The rounded foot end of a massage table's plinth needs a cover that a technician can take off to reach the electrics. Taking the underside of the base tray as zero, the tray's edge (0 to 3 mm) and a ledge's edge (230 to 233 mm) are both half circles of 298.5 mm radius, and the flat side panels next to them have their outer faces 600 mm apart and end 0.5 mm before the curve starts. Between tray and ledge stand four struts of 3 mm steel, 30 mm wide, at 40, 75, 105 and 140 degrees round the half circle; their flat outer faces lie 298 mm from its centre. It carries no load but knocks from shoes, must take a welded earth stud inside, should look like bare metal, and is needed 250 times a year.

At 250 a year a press tool doesn't pay. The cover is a flat strip, laser-cut and rolled to a half circle.

A sheet of 1.5 mm fills the step between the edges at 298.5 mm and the side panels' faces at 300 mm, so the outside runs flush. The strip is 233 mm high and covers both tray and ledge, which back it up at its lower and upper edge.

Its length along the middle of the sheet is π × 299.25 − 1 = 939 mm. Each end stops 0.5 mm short of the curve's start, which leaves a 1 mm joint to the side panel.

Aluminium 5052-H32 rolls without cracking, takes the weld stud and can be anodised to a satin metal face. The strip weighs about 0.9 kg, so one person lifts it off.

Screws hold it on, because it lies against the edges of tray and ledge, which leaves no room for hook-and-loop tape some 3 mm thick. It has eight holes of 3.4 mm, two at the middle of each strut, 30 and 203 mm up, which the laser cuts along with the outline. The struts' designer is asked for M3 threads through their outer faces at the same places. Sheet, gap and strut take 1.5 + 0.5 + 3 = 5 mm, so stainless M3 x 6 button-head screws reach right through the thread, and only their heads show outside. They are tightened lightly and set with medium threadlocker, since a hard pull across the 0.5 mm gap would dent the sheet. The strip should be rolled a little tight, so that its ends press on tray and ledge.

The part in FreeCAD (millimetres):

```python
"""Foot panel."""

import math
import FreeCAD as App
import Part
from FreeCAD import Vector

PLINTH_R = 300
STRAIGHT = 660
PANEL = 1.5
PANEL_GAP = 0.5
TRAY_Z = 65
LEDGE_Z = 295
LEDGE = 3
FOOT_STRUTS = (40, 75)  # degrees round the half circle; two more struts mirror them
SCREW_ZS, SCREW_HOLE = (30, 203), 3.4  # M3 screws into the struts
Z = Vector(0, 0, 1)


def polar(r, angle, z=0):
    return Vector(r * math.cos(math.radians(angle)), r * math.sin(math.radians(angle)), z)


r = PLINTH_R - PANEL / 2
high = LEDGE_Z + LEDGE - TRAY_Z
middle = Vector(0, STRAIGHT, 0)
gap = math.degrees(PANEL_GAP / r)

panel = Part.makeCylinder(PLINTH_R, high, middle, Z, 180 - 2 * gap).rotated(middle, Z, gap)
panel = panel.cut(Part.makeCylinder(PLINTH_R - PANEL, high, middle, Z))

# Two screws at the middle of each strut
screw_holes = [
    Part.makeCylinder(SCREW_HOLE / 2, PANEL + 0.1, middle + polar(PLINTH_R + 0.05, a, z), polar(-1, a))
    for angle in FOOT_STRUTS
    for a in (angle, 180 - angle)
    for z in SCREW_ZS
]

result = panel.cut(screw_holes)
Part.show(result)
```
